- Joins a drone's motor pod to the end of its round arm. One sits above the arm and an identical one below, each between the arm and a flat aluminium plate.
- Arm: tube, 50.8 mm outside, 1.6 mm wall. The plates' near faces lie 29 mm above and below its axis.
- Four M5 bolts run through both plates, at ±18 mm along the arm and ±30.5 mm across it. A 6 mm dowel passes upright through everything at the centre.
- The rotor pulls up with 420 N, 89 mm beyond the centre, and twists the pod about the upright axis with up to 28 N m.
- Room: the pod's shell closes round the arm in a rounded end of 43 mm inside radius, centred on the arm's axis 4 mm from the bolts' centre toward the drone's body. At 27 mm from the bolts' centre on that side, it leaves 36.3 mm to each side of the arm's axis.
- 1,800 a year.

The lift makes 420 N × 0.089 m = 37 N m on the joint, so I want length along the tube and an even grip on its thin wall. The piece is a 71 mm wide block with a half-round seat of the tube's own 25.4 mm radius, 54 mm long. It stops 0.5 mm short of the tube's axis. Two of them leave a 1 mm gap, so the bolts close on the tube and not block on block.

The section is constant, and 1,800 pieces use some 97 m of it a year. That should pay for an extrusion die, and a saw cut and one drilling jig finish the job. The bolts get 5.5 mm holes. The dowel's hole is reamed to 6.02 mm, a sliding fit, because the dowel fixes the rotor's upright. Above the tube 3.6 mm of metal remains.

The model, in OpenSCAD:

```openscad
// Pod clamp.

$fn = 96;

SIDES = [-1, 1];
ARM_D = 50.8;
CLAMP_L = 54;
CLAMP_HALF = 35.5;
CLAMP_H = 29;
CLAMP_GAP = 1;
CLAMP_BOLTS = [for (x = [-18, 18], y = SIDES) [x, y * 30.5]];
POD_DOWEL = 6;  // through floor, clamps, tube and motor plate: it sets the rotor's axis upright
CLEAR_5 = 5.5;
SLIDE = 0.02;
CORNER_R = 1;
eps = 1;

module clamp_section() {
    difference() {
        translate([-CLAMP_HALF, CLAMP_GAP / 2])
            offset(r = CORNER_R) offset(delta = -CORNER_R)
                square([2 * CLAMP_HALF, CLAMP_H - CLAMP_GAP / 2]);
        circle(d = ARM_D, $fn = 192);
    }
}

module clamp_holes() {
    for (p = CLAMP_BOLTS)
        translate([p[0], p[1], -eps])
            cylinder(d = CLEAR_5, h = CLAMP_H + 2 * eps);

    // the dowel's hole opens into the arm's bore
    translate([0, 0, ARM_D / 2 - 2])
        cylinder(d = POD_DOWEL + SLIDE, h = CLAMP_H - ARM_D / 2 + 2 + eps);
}

difference() {
    rotate([90, 0, 90])
        linear_extrude(CLAMP_L, center = true)
            clamp_section();
    clamp_holes();
}
```
